- What it does: takes a gloved finger or thumb on a hand syringe. Each syringe has three, two for fingers and one for the thumb, so 1,800 are needed a year.
- Datum: the ring's centre.
- Finger positions: fixed for good to the side of a 19 mm round hub whose axis passes 23 mm from the centre. The hub has a saddle whose floor is 14 mm from the centre.
- Thumb position: fixed for good to the end of a 7.5 mm round stem pointing at the centre, again with its saddle floor 14 mm away.
- Both saddles are hollowed to a 4 mm radius across the ring's rim.
- Opening: at least 20 mm.
- Load: 50 N on a finger ring. The thumb ring takes up to 100 N, pulling away from its stem.
- Washed, then steamed at 134 °C.

One ring for all three places means one set-up, so it is sized for the thumb's 100 N pull. It is turned and parted from tube in low-carbon 304, which welds well.

The saddles fix the outside at 28 mm and the rim's crown at 4 mm radius. A 23 mm bore gives a gloved finger 3 mm more than the minimum and leaves 2.5 mm of metal at the middle of the rim. The width is 5 mm, narrower than the 7.5 mm stem.

Pulled across its diameter, the ring sees a moment of 100 × 12.75 / π = 406 N·mm. The crowned section has a modulus of about 3.5 mm³, which gives close to 120 MPa, below the 170 MPa or so at which soft 304 yields. All four edges are rounded to 0.5 mm, because they press on gloves.

The part in CadQuery (millimetres):

```python
"""Finger ring."""

import math

import cadquery as cq

RING_D, RING_BORE_D, RING_W, RING_CROWN_R, RING_EDGE_R = 28, 23, 5, 4, 0.5

bore_r = RING_BORE_D / 2
half_w = RING_W / 2
flat_z = half_w - RING_EDGE_R
crown_x = RING_D / 2 - RING_CROWN_R

# Centre of the outer edge rounding, and where it runs into the crown
edge_x = crown_x + math.sqrt((RING_CROWN_R - RING_EDGE_R) ** 2 - flat_z**2)
ratio = RING_CROWN_R / (RING_CROWN_R - RING_EDGE_R)
tangent_x = crown_x + (edge_x - crown_x) * ratio
tangent_z = flat_z * ratio

result = (
    cq.Workplane("XZ")
    .moveTo(bore_r + RING_EDGE_R, -half_w)
    .lineTo(edge_x, -half_w)
    .tangentArcPoint((tangent_x, -tangent_z), relative=False)
    .threePointArc((RING_D / 2, 0), (tangent_x, tangent_z))
    .tangentArcPoint((edge_x, half_w), relative=False)
    .lineTo(bore_r + RING_EDGE_R, half_w)
    .tangentArcPoint((bore_r, flat_z), relative=False)
    .lineTo(bore_r, -flat_z)
    .tangentArcPoint((bore_r + RING_EDGE_R, -half_w), relative=False)
    .close()
    .revolve(360, (0, 0, 0), (0, 1, 0))
)
```
